A round warning lamp hangs over the aisle from the front lower tube of a greenhouse gantry, and this part holds it. The tube is steel, 30 mm wide, with a flat underside. The lamp's axis is upright, 74 mm in front of the tube's front face. The lamp has a 74 mm foot, an M20 × 1.5 stud that points up, and a nut. Its globe is 124 mm across, with its centre 95 mm below the tube's underside. Someone passing while the machine stands may lean on the globe with 500 N. The aisle is wet, and ten are made a year.

A flat tab welded under the tube is enough: nothing has to be folded, and the lamp is fitted from below. It is laser cut from S235 and coated with the frame.

The thickness follows from the 500 N push. The globe's centre is 92.5 mm below the tab's middle, so the tab takes 46 N m. Across the 20.5 mm stud hole, a 76 mm wide tab of 5 mm has 231 mm³ left and reaches 200 MPa, under the yield of 235 MPa. With 4 mm it would be 314 MPa.

The width of 76 mm backs the lamp's whole foot. The two front corners are rounded by 20 mm, as people pass them. At the back the tab laps 25 mm under the tube and stops 5 mm short of its rear face, which leaves a ledge for the weld.

The model, in CadQuery:

```python
"""Lamp tab. The origin is on the lamp's axis at the tab's underside; y points back to the tube, whose front face is at y = 74 and whose underside is at z = 5."""

import cadquery as cq

CHORD = (50, 30, 1.5)
BOOM_DEPTH = 800
OUTER_Y = BOOM_DEPTH / 2
CHORD_Y = OUTER_Y - CHORD[1] / 2
LAMP_Y = -474
LAMP_T = 5

reach = -LAMP_Y - CHORD_Y + 10
part = (
    cq.Workplane("XY", origin=(0, -38, 0))
    .box(76, reach + 38, LAMP_T, centered=(True, False, False))
    .edges("|Z and <Y").fillet(20)
    .edges("|Z and >Y").fillet(3)
    .faces(">Z").workplane(origin=(0, 0, 0))
    .hole(20.5)
)

result = part
```
